Two of these spacers go on each ball screw, 1,200 a year in all. They sit on its 15 mm journal at either end of a pair of bearings, and the inner rings are clamped between them with 11 kN.

One spacer bears on the screw's shoulder, 4 mm from the ring. The shoulder is 20 mm across, but the ball groove runs out through it and cuts it down to 17.2 mm in places. The other bears on a lock nut, also 4 mm from the ring. The inner rings are 22.7 mm outside. Each spacer turns inside a fixed hole of 26 mm.

The motor's peak adds up to 8.1 kN. A spacer with faces out of parallel would tilt the bearings and make the screw run out at 3,000 rpm.

The grooved shoulder is the hard spot. If it were cut to 17.2 mm all round, only about 41 mm² would touch, and 11 + 8.1 kN would press with some 470 MPa. Soft C45 would dent and the clamping force would fade, so the collar is turned with grinding stock and hardened.

Then the bore and both faces are ground, which keeps the faces parallel to each other and square to the journal. The bore is 15.02 mm: it slides on by hand and has hardly any play.

At 20 mm outside it matches the screw's full diameter, stays within the inner ring's face and clears the fixed hole by 3 mm. The length is the 4 mm that the neighbours leave. Chamfers of 0.3 mm keep burrs off the clamped faces.

CAD program (CadQuery, mm):

```python
"""Collar."""

import cadquery as cq

MOUTH = 0.3  # chamfer of all four edges, at the bore and outside
COLLAR_D, COLLAR_BORE, COLLAR_L = 20, 15.02, 4

result = (
    cq.Workplane("XY")
    .circle(COLLAR_D / 2)
    .circle(COLLAR_BORE / 2)
    .extrude(COLLAR_L)
    .edges("%CIRCLE")
    .chamfer(MOUTH)
)
```
